- Mains inlet of a server power supply, for a C13 plug: an IEC 60320 C14 recess, 24.25 high and 16.3 wide, upright.
- Datum: the recess's centre, and the front wall's outer face; y runs back.
- Front wall: 0.8 thick, with an opening 1.2 outside the recess's outline; left of x 0 it is also cut away from z −11.1 to 11.8.
- Three blades with tails 3 × 2 and shoulders at y 15.5: line and neutral at x −2, z ±7; earth at x 2, z 0.
- A 0.8 steel partition, its near face at x −10.15, takes a 2.9 × 6.5 tapping screw at y 20.3, z 0.
- Room in front of the wall: x −12.2 to 12.6, z −16.4 to 15.7.
- Plugging in pushes on it and unplugging pulls; 8 A at up to 264 V.
- 200,000 a year.

The body must insulate, resist flame and keep its shape beside warm blades, so it is moulded in PBT-GF30 V0.

Plugging in presses a rim of 24 × 31.4 mm against the front wall, above, below and to the right of the opening. Unplugging is held by the one screw, in a lug behind the recess. The lug's hole is 2.3 mm wide and 6 mm deep, and the screw enters 5.7 mm. Hole and lug face need a slide in the mould.

The recess is 18 mm deep with 0.5° of draft. Its walls are 1.1 mm thick, so the body passes the wall's opening with 0.1 mm to spare. The floor is 1.5 mm thick, which is little to hold a blade. Sleeves behind it lengthen the grip on each tail to 3.5 mm.

The part in CadQuery (millimetres):

```python
"""Inlet body."""

import math

import cadquery as cq

T = 0.8
WEB_X = 43.6
WEB_GAP = 0.05
PARTITION_X = WEB_X + T + WEB_GAP
INLET_X = 55.4
INLET_W = 24
INLET_H = 31.4
INLET_RIM = 2.5
RECESS_W, RECESS_H, RECESS_L, RECESS_KEY, INLET_WALL, INLET_FLOOR = 16.3, 24.25, 18, 4.6, 1.1, 1.5
BLADE_T = 2
BLADE_GAP = 14
EARTH_OFF = 4
TAIL_W = 3
TAIL_GRIP = 3.5
LUG_Y, LUG_W, LUG_L, LUG_HOLE = 20.3, 6, 7, 2.3  # the lug for its screw
LUG_X = PARTITION_X + T - INLET_X
BLADES = {"L": (-EARTH_OFF / 2, BLADE_GAP / 2), "N": (-EARTH_OFF / 2, -BLADE_GAP / 2), "E": (EARTH_OFF / 2, 0)}
BLADE_Y = RECESS_L - INLET_RIM


def inward(y):
    """A workplane at y that faces +y, into the housing."""
    return cq.Workplane(cq.Plane(origin=(0, y, 0), xDir=(1, 0, 0), normal=(0, 1, 0)))


def c14_outline(grow):
    w, h = RECESS_W / 2 + grow, RECESS_H / 2 + grow
    key = RECESS_KEY + grow * (2 - math.sqrt(2))
    return (
        cq.Sketch()
        .polygon([(-w, -h), (w - key, -h), (w, key - h), (w, h - key), (w - key, h), (-w, h), (-w, -h)])
        .vertices("<X")
        .fillet(2 + grow)
        .reset()
        .vertices(cq.selectors.BoxSelector((0, -2 * h, -1), (2 * w, 2 * h, 1)))
        .fillet(0.8 + grow)
        .reset()
    )


body = (
    cq.Workplane("XZ")
    .rect(INLET_W, INLET_H)
    .extrude(INLET_RIM)
    .edges("|Y")
    .fillet(1.5)
    .faces("<Y")
    .edges()
    .chamfer(0.5)
)
body = body.union(inward(0).placeSketch(c14_outline(INLET_WALL)).extrude(BLADE_Y + INLET_FLOOR, taper=0.5))

# lug
lug = (
    inward(BLADE_Y + INLET_FLOOR)
    .center(LUG_X + LUG_L / 2, 0)
    .rect(LUG_L, LUG_W)
    .extrude(LUG_W, taper=0.5)
    .faces(">Y")
    .edges("|X")
    .fillet(2.5)
)
lug_hole = cq.Workplane("YZ", origin=(LUG_X, LUG_Y, 0)).circle(LUG_HOLE / 2).extrude(LUG_L - 1)
body = body.union(lug).cut(lug_hole)

body = body.cut(inward(-INLET_RIM).placeSketch(c14_outline(0)).extrude(RECESS_L, taper=0.5))

# sleeves that grip the blades
sleeves = (
    inward(BLADE_Y)
    .pushPoints(list(BLADES.values()))
    .rect(TAIL_W + 2 * INLET_WALL, BLADE_T + 2 * INLET_WALL)
    .extrude(TAIL_GRIP)
    .edges("|Y")
    .fillet(INLET_WALL)
)
blades = inward(0).pushPoints(list(BLADES.values())).rect(TAIL_W, BLADE_T).extrude(BLADE_Y + TAIL_GRIP)
body = body.union(sleeves).cut(blades)

result = body
```
